We need a cover for the sensor box on a pile driver's mast, sixty a year.

The box's front opening is framed by sheet edges along both sides and by thick plates at the ends. Outside it measures 170 mm wide and 420 mm long. Four tapped M5 holes wait for the cover: 60 mm to either side of the centre line, and 6.35 mm from each end of the box. The screws are 12 mm long, and the holes are drilled 12 mm deep.

There are no screw points along the sides, and we won't add any. Rain must stay out, with a bead of sealant laid under the cover. The hammer shakes the whole mast about ten times a second, so a drumming cover is unwelcome. Nothing is mounted on it. A push-button station is screwed to one long side of the box, from inside and before the cover goes on. It lies flat against that side from 5 to 345 mm above the box's lower end, and stands 2 mm proud of the front.

With screws only at the corners, the long sides run 407 between fixings. The cover itself has to keep the sealant pressed there, so stiffness decides the thickness. I take S235 sheet of 3.42; the cover weighs 1.9 kg. Thin sheet would drum and lift off the bead at mid-length.

It stays flat. A folded rim would add stiffness, but it would hold water against the joint and need two more operations. The outline is 168 x 420, so no edge stands out from the box to catch a sleeve, and the corners are rounded by 2. At the box's full 170 there would be no gap to the button station, and a box whose holes lie a little too near that side would hold the cover off its bead. Taking 1 mm off each side gives 1 mm at the station and still covers 2.4 of the box's 3.42 side edges. The holes stay 60 from the centre line, to match the box.

The four holes are 5.5 for M5, which gives 0.25 all round for the welded box's error. A 12 mm screw passes the sheet and reaches about 8.6 into the thread without touching bottom.

Everything is cut on the laser in one go.

The part in OpenSCAD (millimetres):

```openscad
// Panel lid.

$fn = 96;

T3 = 3.42;
T13 = 12.7;
CLEAR_5 = 5.5;  // clearance holes
SIDES = [-1, 1];
PANEL = [170, 70, 420];
LID_INSET = 25;
STATION_GAP = 1;  // from the lid to the button station, which lies against the box's side
CORNER_R = 2;

module lid_screws(size) {
    for (s = SIDES, z = [T13 / 2, size[2] - T13 / 2])
        translate([s * (size[0] / 2 - LID_INSET), z])
            children();
}

// The lid's long sides stand back from the box's by the gap; its holes keep to the box.
module lid_outline(size, gap = 0) {
    // Each lid is bedded on a bead of sealant, which is not drawn
    difference() {
        offset(r = CORNER_R)
            offset(delta = -CORNER_R)
                translate([-(size[0] / 2 - gap), 0])
                    square([size[0] - 2 * gap, size[2]]);
        lid_screws(size)
            circle(d = CLEAR_5);
    }
}

module lid() {
    linear_extrude(height = T3, center = true)
        lid_outline(PANEL, STATION_GAP);
}

lid();
```
